A servo's underside needs closing against floor dust. The cover meets a case of 40.1 x 20.1 mm, with 1.2 mm walls, at 3.8 mm above the base; x runs from the middle. To take a lip, the case's wall is cut back from inside to 0.85 over its lowest 1.0 mm, along both sides from x = -14.8 to 1.1 and over the middle 9.6 of the end away from the cable. A circuit board with its underside at 3.0 must be pressed up against ledges in the case by a foam pad, 4 x 12 and 2.0 thick, centred at x = -10.1 and squeezed to 1.4. Solder tabs reach down to 2.0. A flat lead leaves through the end wall at x = -20.05, 2.35 above the base, in a rubber grommet whose neck is 7.6 x 3.3 and wants 0.4 of squeeze each way; its inner ears are 8.6 wide and 1.0 thick. Four 2 mm screws at ±17.8, ±7.8 clamp the housing from below, with heads 3.8 across and 1.66 high that may not stand out. 20,000 are needed a year.

This is a shallow tray with little load, moulded in PA6-GF30 so that it takes the screws' clamping without creeping much. The floor is 1.2 mm, which leaves 0.8 under the solder tabs.

The screw heads lie in open corners, 1.8 deep, so they end 0.14 inside the base, and 2.0 mm of plastic stays under each head for the clamp.

A low seat brings the pad's foot to 1.6, so the board at 3.0 squeezes it to 1.4. The grommet drops into a notch, 7.2 wide and 2.9 deep, open at the seam; a step behind it traps the ears, so the grommet can't be pulled out with the lead.

Against dust, a lip 0.8 high and 0.8 thick enters the case along part of both sides and part of the end away from the cable. The rest of the seam is a plain butt joint. The side walls are 1.75 thick to carry the lip inside the case's wall.

CAD program (build123d, mm):

```python
"""Bottom cover."""

import math
from build123d import *

LENGTH = 40.1
WIDTH = 20.1
CORNER_R, EDGE_R, FOOT_R = 1.2, 0.3, 1.0
WALL = 1.2
TRAY_WALL = 1.75
FLOOR = 1.2
RIB = 1.0
DRAFT = 0.6
INSIDE_R = 0.4
LOWER_SEAM = 3.8
LIP, LIP_H, LIP_PLAY, LIP_END_X = 0.8, 0.8, 0.1, 1.0
SCREW_X, SCREW_Y = 17.8, 7.8
SCREW_SEAT = 1.8
SCREW_CLEAR = 2.2
COLUMN_R = 2.1
HEAD_ROOM_R = 2.3
BOARD_T = 0.8
BOARD_Z = LOWER_SEAM - BOARD_T
PAD_X = -10.1
PAD_L = 4.0
PAD_W = 12.0
PAD_R = 1.0
PAD_SEAT_Z = 1.6
WIRE_D = 1.3
LEAD_Z = BOARD_Z - WIRE_D / 2
NECK_W = 7.2
NECK_H = 2 * (LOWER_SEAM - LEAD_Z)
EAR_W = 8.6
EAR_T = 1.0
CORNERS = [(sx * SCREW_X, sy * SCREW_Y) for sx in (-1, 1) for sy in (-1, 1)]
ON_BASE = (Align.CENTER, Align.CENTER, Align.MIN)


def levels(origin_z):
    """Sketch planes by height above the base, for a piece whose origin is at origin_z."""
    return lambda z: Plane.XY.offset(z - origin_z)


def drafted(outline, plane, height, angle=DRAFT):
    """An outline on a plane, drawn up (or down, with a negative height) and narrowing on its way."""
    with BuildPart(mode=Mode.PRIVATE) as solid:
        with BuildSketch(plane):
            add(outline)
        extrude(amount=height)
        draft(solid.faces().filter_by(lambda f: abs(f.normal_at().Z) < 0.5), plane, math.copysign(angle, height))
    return solid.part


def case_outline(inset=0.0):
    with BuildSketch(mode=Mode.PRIVATE) as outline:
        RectangleRounded(LENGTH - 2 * inset, WIDTH - 2 * inset, max(CORNER_R - inset, EDGE_R))
    return outline.sketch


def room_outline(inset, column_r):
    """The inside of the case between its four screw columns."""
    with BuildSketch(mode=Mode.PRIVATE) as outline:
        Rectangle(LENGTH - 2 * inset, WIDTH - 2 * inset)
        for x, y in CORNERS:
            with Locations((x + math.copysign(column_r, x), y + math.copysign(column_r, y))):
                RectangleRounded(4 * column_r, 4 * column_r, column_r, mode=Mode.SUBTRACT)
        fillet(outline.vertices().filter_by(lambda v: abs(v.X) > SCREW_X + LIP_PLAY or abs(v.Y) > SCREW_Y + LIP_PLAY), INSIDE_R)
    return outline.sketch


def lip_outline(play):
    """Out to the lip of the lower seam, which runs along both sides up to the board's ledges, and across part of the end away from the cable."""
    inset, short = TRAY_WALL - LIP - play, HEAD_ROOM_R + LIP - play
    with BuildSketch(mode=Mode.PRIVATE) as outline:
        with Locations((short - SCREW_X, 0)):
            Rectangle(LIP_END_X + play + SCREW_X - short, WIDTH - 2 * inset, align=(Align.MIN, Align.CENTER))
        Rectangle(LENGTH / 2 - inset, 2 * (SCREW_Y - short), align=(Align.MIN, Align.CENTER))
    return outline.sketch


def head_rooms(radius):
    """The four open corners of the bottom cover in which the screw heads lie."""
    with BuildSketch(mode=Mode.PRIVATE) as outline:
        for x, y in CORNERS:
            with Locations((x + math.copysign(radius, x), y + math.copysign(radius, y))):
                RectangleRounded(4 * radius, 4 * radius, radius)
    return outline.sketch


def cable_notch():
    """The grommet's place in the bottom cover: a notch in the wall, and a step in the floor for its ears."""
    with BuildPart(mode=Mode.PRIVATE) as notch:
        with BuildSketch(Plane.XY.offset(LOWER_SEAM)):
            with Locations((-LENGTH / 2, 0)):
                Rectangle(4 * WALL, NECK_W)
            with Locations((TRAY_WALL + LIP_PLAY / 2 - LENGTH / 2, 0)):
                Rectangle(EAR_T + 2 * LIP_PLAY, EAR_W + LIP_PLAY, align=(Align.MIN, Align.CENTER))
        extrude(amount=-NECK_H)
    return notch.part


at = levels(0)
with BuildPart() as cover:
    add(drafted(case_outline(), at(LOWER_SEAM), -LOWER_SEAM))
    fillet(cover.edges().group_by(Axis.Z)[0], FOOT_R)
    extrude(head_rooms(HEAD_ROOM_R), amount=SCREW_SEAT, mode=Mode.SUBTRACT)

    # Lip, tray, the pad's seat and the cable notch
    with BuildSketch(at(LOWER_SEAM)):
        add(lip_outline(0))
    extrude(amount=LIP_H)
    with BuildPart(mode=Mode.SUBTRACT):
        add(drafted(room_outline(TRAY_WALL, COLUMN_R), at(LOWER_SEAM + LIP_H), FLOOR - LOWER_SEAM - LIP_H))
        extrude(head_rooms(HEAD_ROOM_R + RIB), amount=SCREW_SEAT + RIB, mode=Mode.SUBTRACT)
    with BuildSketch(at(FLOOR)):
        with Locations((PAD_X, 0)):
            RectangleRounded(PAD_L + RIB, PAD_W + RIB, PAD_R)
    extrude(amount=PAD_SEAT_Z - FLOOR, taper=45)
    add(cable_notch(), mode=Mode.SUBTRACT)
    with Locations(*CORNERS):
        Cylinder(SCREW_CLEAR / 2, LOWER_SEAM, align=ON_BASE, mode=Mode.SUBTRACT)

result = cover.part
```
